A strut of our space truss folds in its middle on two parallel pins, 14 mm apart, in a U-shaped link. This plug closes one tube and turns 90° on its pin; 84 a year. Datum: that pin, tube towards -x.

The tube is 20 mm outside and 19 inside. Its axis is 3.25 mm below the pin and its end is at x = -11. The link's cheeks are 12 mm apart and hold a 3 mm m6 pin. Its floor lies between 8.1 and 10.5 mm below the pin and ends at x = -5; there the open strut must stop.

The opposite plug has 14 teeth to the circle, module 1, cut to 0.8 mm addendum, and shows a gap on the line of the pins when open. Both must turn alike. A torsion spring, 0.6 mm wire on a 10 mm mean diameter, 3.6 mm long, sits beside the teeth and pushes with up to 30 N mm. Handling can put 3 N m on the stop.

The link's 12 mm gap has to hold teeth, spring and hinge side by side. I make the plug 11.8 mm wide and put a toothed sector, 4 mm wide, in its middle. That leaves 4 mm between teeth and cheek for the spring, and the 8.4 mm hub serves as its arbor.

The sector has six gaps, enough for a quarter turn, with a tooth on the line of the pins to meet the other plug's gap. The gaps are 1.3 mm wide at their foot and have a round root, so a small end mill can cut them.

Below the hub a block faces the end of the link's floor at x = -5. It bears over 2.4 × 11.8 mm; 3 N m at 9.3 mm is 320 N, or 11 MPa. A ledge 5.3 mm below the pin catches the spring's leg.

The spigot is turned to 18.8 mm for a 0.1 mm glue line. 7075 keeps the thin teeth strong.

CAD program (build123d, mm):

```python
"""Hinge plug. The origin lies on the tube's axis, 3.25 mm straight below the pin; z is up, and the tube runs towards -x."""

import math
from build123d import *

LEAD = 0.4
TUBE_D = 20
PIN_RUN = 3.05
SPIGOT_D, SPIGOT_BORE, SPIGOT_L, COLLAR = 18.8, 17, 15, 2  # bonded into the tube
MODULE, TEETH, PRESSURE_ANGLE, ADDENDUM, BACKLASH, GEAR_GAPS, GEAR_W = 1, 14, 20, 0.8, 0.1, 6, 4  # stub teeth
KNEE_R, KNEE_UP = MODULE * TEETH / 2, 3.25  # pin from the middle of the strut, and above the tube's axis
HEAD_L, HEAD_W, HEAD_TOP, HEAD_BOTTOM, ARBOR_D, LEDGE_R = 9, 11.8, 6.5, -6, 8.4, 1.3
LINK_END = 5
LINK_BOTTOM = -10.5
WIRE = 0.6
COIL_R = 5


def profile(points, plane=Plane.XZ):
    """Half section of a turned piece from (radius, height) corners; a third figure is the radius of the arc that ends there."""
    with BuildSketch(plane) as sketch:
        with BuildLine():
            for a, b in zip(points, points[1:] + points[:1]):
                RadiusArc(a[:2], b[:2], b[2]) if len(b) > 2 else Line(a[:2], b[:2])
        make_face()
    return sketch.sketch


ALONG_X = Plane(origin=(0, 0, 0), x_dir=(0, 1, 0), z_dir=(0, 0, -1))  # half sections about the x axis


def spigot(seat):
    """Outside of a hollow spigot that starts at a tube's seat, from its free end back."""
    end = seat + SPIGOT_L
    return [(SPIGOT_D / 2 - LEAD, end), (SPIGOT_D / 2, end - LEAD), (SPIGOT_D / 2, seat), (TUBE_D / 2, seat)]


def socket_section(shoulder):
    """Half section of a collar that starts at a shoulder, with its spigot."""
    outside = spigot(shoulder + COLLAR)
    return [(0, shoulder + COLLAR), (SPIGOT_BORE / 2, shoulder + COLLAR), (SPIGOT_BORE / 2, outside[0][1]), *outside, (TUBE_D / 2, shoulder), (0, shoulder)]


def tooth_gap():
    """The gap on +x between two involute teeth, with a full round root, open beyond the tips."""
    base, pressure = KNEE_R * math.cos(math.radians(PRESSURE_ANGLE)), math.radians(PRESSURE_ANGLE)

    def flank(r):
        roll = math.acos(base / r)
        angle = (math.pi * MODULE + BACKLASH) / (4 * KNEE_R) + math.tan(roll) - roll - math.tan(pressure) + pressure
        return r * math.cos(angle), r * math.sin(angle)

    foot, pitch, tip = map(flank, (base, KNEE_R, KNEE_R + ADDENDUM))
    with BuildSketch() as gap:
        with BuildLine():
            side = ThreePointArc(foot, pitch, tip)
            mouth = Line(tip, side @ 1 + (side % 1) * MODULE)
            Line(mouth @ 1, ((mouth @ 1).X, 0))
            mirror(about=Plane.XZ)
            TangentArc(foot, (foot[0], -foot[1]), tangent=-(side % 0))
        make_face()
    return gap.sketch


first_gap = -0.5

pin, pitch, ledge = Plane.XZ.shift_origin((0, 0, KNEE_UP)), 360 / TEETH, -COIL_R - WIRE / 2
with BuildPart() as plug:
    # stop block, with the ledge for the spring's leg
    with BuildSketch(pin) as block:
        with Locations((-LINK_END, ledge)):
            Rectangle(HEAD_L + COLLAR - LINK_END, TUBE_D, align=(Align.MAX, Align.MAX))
        with Locations((-HEAD_L, 0)):
            Rectangle(COLLAR, TUBE_D, align=(Align.MAX, Align.MAX))
        fillet(block.vertices().sort_by_distance((-HEAD_L, ledge))[0], LEDGE_R)
    extrude(amount=HEAD_W / 2, both=True)
    with Locations(Rot(0, 90, 0)):
        Cylinder(TUBE_D / 2, 2 * (HEAD_L + COLLAR), mode=Mode.INTERSECT)
    revolve(profile([(r, -x) for r, x in socket_section(HEAD_L)], ALONG_X), Axis.X)
    # toothed sector
    with BuildSketch(pin) as sector:
        Circle(KNEE_R + ADDENDUM)
        split(bisect_by=Plane.ZX.offset(HEAD_BOTTOM))
        with Locations((0, HEAD_BOTTOM)):
            Rectangle(HEAD_L, HEAD_TOP - HEAD_BOTTOM, align=(Align.MAX, Align.MIN))
        with Locations((-LINK_END, 0)):
            Rectangle(HEAD_L - LINK_END, -LINK_BOTTOM, align=(Align.MAX, Align.MAX))
        fillet(sector.vertices().sort_by_distance((-LINK_END, HEAD_BOTTOM))[0], LEDGE_R)
        with PolarLocations(0, GEAR_GAPS, start_angle=first_gap * pitch, angular_range=GEAR_GAPS * pitch):
            add(tooth_gap(), mode=Mode.SUBTRACT)
    extrude(amount=GEAR_W / 2, both=True)
    # the hub is the spring's arbor
    with Locations(Pos(0, 0, KNEE_UP) * Rot(90, 0, 0)):
        Cylinder(ARBOR_D / 2, HEAD_W)
        Cylinder(PIN_RUN / 2, HEAD_W, mode=Mode.SUBTRACT)

result = plug.part
```
